Each track gearbox of a remote-controlled mower bolts to the outside of a 2.5 mm body side, which is too thin to carry it alone. Design the backing inside. Measured rearward and upward from the sprocket axis, four M8 screws enter from outside on a 54 mm radius, at 186, 236, 286 and 336 degrees from straight back. The motor's 124 mm flange passes through at (11, 69). A beam stub, 60 wide and 40 high, meets the body side's outer face at (7, -183). A frame rail ends at -73 and a box wall stands at +131. The sprocket gives 120 N m at peak, and the track pulls with 1,260 N, 94 mm outside the body. We need 1,600 a year, for outdoor use.

The plate has to spread the gearbox and stub loads over the thin side. It is laser-cut S235, 8 mm thick. For equal width that is (8/2.5)³ = 33 times as stiff as the sheet, which matters because the track's offset pull tilts the gearbox with 1,260 N × 94 mm = 118 N m.

The four screw holes are tapped M8, so nobody has to hold nuts behind the motor. The 8 mm gives them one diameter of thread.

A 130 mm opening leaves 3 mm round the motor flange and breaks out through the top edge, so the plate cradles the motor from below. A leg 100 mm wide at its foot runs down behind the whole stub. Front and rear edges stop 8 mm short of the rail and the box wall. The threads are cut after welding, so spatter cannot foul them. Their pattern is already set by the laser; the 9 mm holes in the gearbox and the body side leave 0.5 mm all round for what the heat pulls.

The model, in build123d:

```python
"""Motor plate. y runs rearward and z up, from the machine's origin; the brief's datum, the sprocket axis, lies at SPROCKET_AT."""

import math
from build123d import *

WALL_Y = 314
FLOOR_Z = 285
RAIL_Y = (-374, 110)
SPROCKET_AT = (183, 287)
STUB_Y = (-160, 190)
POST_FOOT = 80
MOTOR_OFFSET = 70
MOTOR_LEAN = 9
FLANGE_R = 62
CASE_BOLT_R, CASE_BOLTS, MOTOR_PLATE_T = 54, (195, 245, 295, 345), 8


def polar(centre, radius, angle):
    return centre[0] + radius * math.cos(math.radians(angle)), centre[1] + radius * math.sin(math.radians(angle))


def outline(corners):
    """A sketch through (u, v) corners; a third number is the corner's radius."""
    area = sum(a[0] * b[1] - a[1] * b[0] for a, b in zip(corners, corners[1:] + corners[:1]))
    with BuildSketch() as sketch:
        Polygon(*[c[:2] for c in (corners if area > 0 else corners[::-1])], align=None)
        for u, v, *radius in corners:
            if radius and radius[0]:
                fillet(sketch.vertices().sort_by_distance((u, v, 0))[0], radius[0])
    return sketch.sketch


MOTOR_AT = polar(SPROCKET_AT, MOTOR_OFFSET, 90 - MOTOR_LEAN)
CASE_HOLES = [polar(SPROCKET_AT, CASE_BOLT_R, a - MOTOR_LEAN) for a in CASE_BOLTS]

front, rear, leg = RAIL_Y[1] + 8, WALL_Y - 8, (STUB_Y[1] - 50, STUB_Y[1] + 50)
with BuildPart() as plate:
    with BuildSketch(Plane.YZ):
        add(outline([(front, 312, 4), (front, 250, 40), (leg[0], POST_FOOT, 6), (leg[1], POST_FOOT, 6), (leg[1] + 10, 230, 50), (rear, FLOOR_Z, 20), (rear, 372, 6),
                     (MOTOR_AT[0], 372), (MOTOR_AT[0], 312)]))
        with Locations(MOTOR_AT):
            Circle(FLANGE_R + 3, mode=Mode.SUBTRACT)
        with Locations(*CASE_HOLES):
            Circle(4, mode=Mode.SUBTRACT)  # M8
    extrude(amount=MOTOR_PLATE_T)

result = plate.part
```
